- Job: carries a hitch ball above the axle of a hand trailer dolly. 30,000 a year.
- Datum: the axle's centre.
- Axle: a 27 mm tube, running crosswise, held 147 mm either side of the middle; welded.
- Ball: its seat is 188 mm up. The flange is 48 mm fore and aft and 40.5 mm across. An M18 bolt from below holds it; the hole must also pass a 3/4 in shank.
- The bolt, 51.5 mm long with its head, goes in from the side under the seat.
- A 35 × 6 mm flat crossbar is welded to this part at both ends, its middle 121 mm up, and takes a brace.
- Load: 2,670 N down on the ball, with 1.9 kN fore and aft at the ball's centre, 50 mm above the seat. No set at 1.5 times.
- Outdoors, wet.

One strip of S355, 48 × 6 mm, bent to an A, does the work of two legs and a top plate. It is cropped from strip of its own width, pressed and pierced.

The legs stand edge-on to the fore-and-aft force: 1.9 kN × 117 mm over two 48 mm deep legs gives about 49 MPa at the crossbar. Down-load pushes each knee outward with 985 N about 23 mm above the axle, some 80 MPa.

A rib 4.3 mm high stiffens each leg across its thin direction. It is interrupted for 20 mm at the crossbar, because the bar's end face needs a flat land to weld to.

The bends leave about 43 mm of flat top, enough for the 40.5 mm flange. The top hole is 20 mm. The axle holes are 27.6 mm and sit 0.3 mm low, so the post bears on top of the tube and not on its welds.

The part in CadQuery (millimetres):

```python
"""Post."""

import math
import cadquery as cq

HOLE = {8: 9, 10: 11, 12: 13.5, 18: 20}  # clearance holes (ISO 273); the ball's also takes a 3/4 in shank (SAE J684)
AXLE_D = 27
AXLE_HOLE = AXLE_D + 0.6
AXLE_DROP = (AXLE_HOLE - AXLE_D) / 2  # the post bears on top of the tube, so its holes lie this much lower
POST_W, POST_T, POST_BEND = 48, 6, 9
POST_H, POST_TOP, POST_SPAN, POST_KNEE, POST_TOE = 188, 58, 300, 24, 35
RIB_CROWN, RIB_ROOT, RIB_ANGLE, RIB_MARGIN, RIB_LAND = 10, 8, 35, 17, 20
CROSSBAR_T = 6
CROSSBAR_H = 124
LEG_SLOPE = math.atan2(POST_H - POST_KNEE, (POST_SPAN - POST_TOP) / 2)
LEG_L = (POST_H - POST_KNEE) / math.sin(LEG_SLOPE)
LAND_AT = (POST_H - CROSSBAR_H + CROSSBAR_T / 2 - POST_T * math.cos(LEG_SLOPE)) / math.sin(LEG_SLOPE)  # down the leg
RIBS = [(RIB_MARGIN, LAND_AT - RIB_LAND / 2), (LAND_AT + RIB_LAND / 2, LEG_L - RIB_MARGIN)]
BALL_THREAD = 18


def rib_form(inset, length):
    """A rib with round ends, running from the origin along y."""
    crown, root, reach = RIB_CROWN + POST_T - inset, RIB_ROOT + inset, RIB_CROWN + POST_T + RIB_ROOT
    angle = math.radians(RIB_ANGLE)
    wide, high = reach * math.sin(angle), reach * (1 - math.cos(angle))

    def on_crown(a):
        return crown * math.sin(a), high - crown * (1 - math.cos(a))

    def on_root(a):
        return wide - root * math.sin(a), root * (1 - math.cos(a))

    profile = (
        cq.Sketch()
        .arc((0, high), on_crown(angle / 2), on_crown(angle))
        .arc(on_root(angle / 2), (wide, 0))
        .segment((0, 0))
        .close()
        .assemble()
    )
    end = cq.Workplane("XZ").placeSketch(profile).revolve(180, (0, 0, 0), (0, -1, 0))
    bar = cq.Workplane("XZ").placeSketch(profile).extrude(-(length / 2 - wide)).mirror("YZ", union=True)
    rib = bar.union(end).mirror("XZ", (0, length / 2 - wide, 0), union=True)
    return rib.translate((0, wide, -inset))


def post_form(inset, width):
    """All that lies under the post's outer face (inset 0) or its inner face (inset POST_T), with the ribs."""
    top = (POST_TOP / 2 - inset * math.tan(LEG_SLOPE / 2), POST_H - inset)
    knee = (POST_SPAN / 2 - inset, POST_KNEE - inset * math.tan(math.pi / 4 - LEG_SLOPE / 2))
    half = [top, knee, (knee[0], -POST_TOE)]
    form = (
        cq.Workplane("YZ", origin=(-width / 2, 0, 0))
        .polyline(half[::-1] + [(-y, z) for y, z in half])
        .close()
        .extrude(width)
        .edges("|X and (not <Z)")
        .fillet(POST_BEND + POST_T - inset)
    )
    for start, end in RIBS:
        rib = (
            rib_form(inset, end - start)
            .translate((0, start, 0))
            .rotate((0, 0, 0), (1, 0, 0), -math.degrees(LEG_SLOPE))
            .translate((0, POST_TOP / 2, POST_H))
        )
        form = form.union(rib).union(rib.rotate((0, 0, 0), (0, 0, 1), 180))
    return form


axle = cq.Workplane("XZ", origin=(0, 0, -AXLE_DROP)).circle(AXLE_HOLE / 2).extrude(POST_SPAN, both=True)
ball_hole = cq.Workplane("XY", origin=(0, 0, POST_H)).circle(HOLE[BALL_THREAD] / 2).extrude(-2 * POST_T)

post = post_form(0, POST_W).cut(post_form(POST_T, POST_W)).cut(axle).cut(ball_hole)

result = post
```
